Beside a welding robot's shoulder, the cables leave for the upper arm. They need a bracket that holds two clamps and a cable coupler and turns with the shoulder.

The shoulder offers a vertical machined pad with two M6 threads, 12 mm deep. Put the datum on the pad's face at the threads' height: x along the pad, to the right as you face it, y into it, z up. The threads are at x = −30 and 25, and the pad's face runs from x = −41 to 37 and from z = −10 to 11. All three cable fittings sit on one level at z = 19:

- conduit clamp, M6 bolts at (5, −14) and (5, −54)
- lead clamp, M6 bolts at (72, −51) and (72, −77)
- coupler, M5 screws from below at (−36, −75) and (−12, −75)

Allow 100 N down at the outer edge, for a snagged lead or a hand. 1,500 a year.

Three fittings on one level and two screws in a vertical face call for an angle, and one fold in sheet makes it. I choose 4 mm S235, laser cut, folded and powder coated.

The shelf reaches 90 mm from the pad. There 100 N gives 9 N·m at the fold, which is 84 mm wide: about 40 MPa, so no rib is needed.

The flange points down against the pad, which keeps the screws reachable below the shelf. The shelf is wider than the flange: at one side it carries the lead clamp, at the other it runs on under the cables that come in to the coupler and the conduit clamp. Its wide part starts 10 mm from the fold line, so the bend runs out into free edges and doesn't tear.

Holes are 6.6 mm for the clamps, 5.5 mm for the coupler and 7 mm for the pad's screws, where the fold adds its own tolerance. The clamp hole nearest the pad is drilled after folding, before the coating: its edge is only 2.7 mm from the bend, which would pull it oval if it were cut in the flat.

The model, in CadQuery:

```python
"""Cable bracket. The axes run as in the brief, but the pad's face is at y = -140, and z = 0 is the shelf's underside, 15 above the pad's threads."""

import math
import cadquery as cq

SIDE_PADS = 140  # from the shoulder's turning axis to the pad's face
SHELF_TOP, CONDUIT_CLAMP_AT, LEAD_CLAMP_AT = 176, (5, -174), (72, -204)
CONDUIT_D, LEAD_D = 26, 14
CLAMP_SPAN = {CONDUIT_D: 40, LEAD_D: 26}
COUPLER_AT = (-24, -215)
COUPLER_SCREWS = (-12, 12)
CLEAR = {5: 5.5, 6: 6.6}
BRACKET_SCREWS = [(x, 157) for x in (-30, 25)]

BRACKET_T = 4
CLAMP_BOLTS = [(x, y + k * CLAMP_SPAN[d] / 2) for (x, y), d in ((CONDUIT_CLAMP_AT, CONDUIT_D), (LEAD_CLAMP_AT, LEAD_D)) for k in (-1, 1)]
COUPLER_BOLTS = [(COUPLER_AT[0] + x, COUPLER_AT[1]) for x in COUPLER_SCREWS]


def allowance(t, k=0.38):
    return math.pi / 2 * t * (1 + k)


def fold_line(outer_face, t):
    """Where a bend's middle lies in the flat, for a flange whose outer face stands at outer_face."""
    return outer_face - 2 * t + allowance(t) / 2


t = BRACKET_T
line = fold_line(-SIDE_PADS, t)
root = -SIDE_PADS - 2 * t
flange_end = -t - (26 - allowance(t) / 2)
s = math.sqrt(0.5)

shelf = (
    cq.Workplane("XY")
    .polyline([(-44, root), (40, root), (40, line - 10), (92, line - 22), (92, -230), (-72, -230), (-100, -190), (-100, line - 10), (-44, line - 10)])
    .close()
    .extrude(t)
    .edges("|Z").edges("not >Y").fillet(3)
    .faces(">Z").workplane(origin=(0, 0, t))
    .pushPoints(CLAMP_BOLTS).hole(CLEAR[6], t)
    .pushPoints(COUPLER_BOLTS).hole(CLEAR[5], t)
)

# The bend has an inside radius of one thickness
flange = (
    cq.Workplane("YZ", origin=(-44, 0, 0))
    .moveTo(root, t)
    .threePointArc((root + 2 * t * s, -t + 2 * t * s), (-SIDE_PADS, -t))
    .lineTo(-SIDE_PADS, flange_end)
    .lineTo(-SIDE_PADS - t, flange_end)
    .lineTo(-SIDE_PADS - t, -t)
    .threePointArc((root + t * s, -t + t * s), (root, 0))
    .close()
    .extrude(84)
    .edges("|Y and <Z").fillet(3)
)

screw_holes = (
    cq.Workplane("XZ", origin=(0, -SIDE_PADS, 0))
    .pushPoints([(x, z - SHELF_TOP + t) for x, z in BRACKET_SCREWS])
    .circle(7 / 2)
    .extrude(t)
)

result = shelf.union(flange).cut(screw_holes)
```
